A wafer clamp turns on a hollow spindle, and this rod runs up through it to open the jaws. It turns with the spindle and rises 3.75 mm. Below, it stands on a ball bearing in a yoke that does not turn. The yoke may only push: springs alone must close the jaws.

Heights are from the bearing's top face, with the rod down.
- Bearing: bore 6 mm, 5 mm high, inner ring 8.2 mm across; free space below to −9.5 mm. Its axis may be 0.15 mm off the spindle's.
- Two polymer bushes in the spindle, bore 8.00 mm, at 11.5 to 19.5 and 69 to 77 mm.
- Link head on top: a socket 8 mm across, from 78 to 80 mm, with a 3.4 mm hole above; the screw's head bears at 84 mm.

Springs press down with about 16 N. A jammed clamp can raise that to 200 N. We build 300 a year.

The yoke may push but never pull, so the rod is not fastened to its bearing. A shoulder stands on the inner ring, and a thinner journal below only keeps it in place. The journal is 5.7 mm in a 6 mm bore, so it floats by the 0.15 mm that the axes may differ and does not bind. At 8 mm long it passes the ring by 3 mm and ends 1.5 mm above the floor.

The shank is 7.96 mm, for 0.04 mm of play in the bushes. It is ground, because the polymer runs on it at every grip. The shoulder carries a jam lightly: 200 N on the ring from 6 to 7.96 mm, 21.5 mm², is 9 MPa.

The shank's top, 80 mm above the shoulder, enters the link head's socket, which centres it. An M3 thread there, 7 mm deep, takes 6 mm of an M3 x 10.

I turn it from bright 303 bar, which machines well, and passivate it.

The part in FreeCAD (millimetres):

```python
"""Push rod. Its shoulder, at the origin, only stands on the 686 bearing: the drive can open the jaws, but only the springs can shut them."""

import FreeCAD as App
import Part
from FreeCAD import Vector

PITCH = {2: 0.4, 2.5: 0.45, 3: 0.5, 4: 0.7, 5: 0.8}
THREAD_DEPTH = {2: 5, 2.5: 6, 3: 7, 4: 8.5}
PLAY = 0.04
EDGE, CHAMFER = 0.3, 0.5
ROD_D, ROD_Z, ROD_TOP, ROD_JOURNAL_L = 8, 54, 134, 8
ROD_FLOAT = 0.3  # of its journal in the yoke's bearing, for the spindle's offset from the yoke
ROD_BEARING = (6, 13, 5)


def turned(points):
    corners = [Vector(r, 0, z) for r, z in points]
    profile = Part.Face(Part.makePolygon(corners + corners[:1]))
    return profile.revolve(Vector(0, 0, 0), Vector(0, 0, 1), 360)


def drill(shape, place, d, depth):
    return shape.cut(Part.makeCylinder(d / 2, depth, place - Vector(0, 0, depth)))


def tap(shape, place, m):
    """A blind thread, with the tap drill three pitches deeper."""
    depth = THREAD_DEPTH[m]
    shape = drill(shape, place, m, depth)
    return drill(shape, place, m - PITCH[m], depth + 3 * PITCH[m])


shank, journal, end, top = (ROD_D - PLAY) / 2, (ROD_BEARING[0] - ROD_FLOAT) / 2, -ROD_JOURNAL_L, ROD_TOP - ROD_Z
part = turned([(0, end), (journal - CHAMFER, end), (journal, end + 2 * CHAMFER), (journal, 0),
               (shank, 0), (shank, top - EDGE), (shank - EDGE, top), (0, top)])
part = tap(part, Vector(0, 0, top), 3)

result = part
Part.show(result)
```
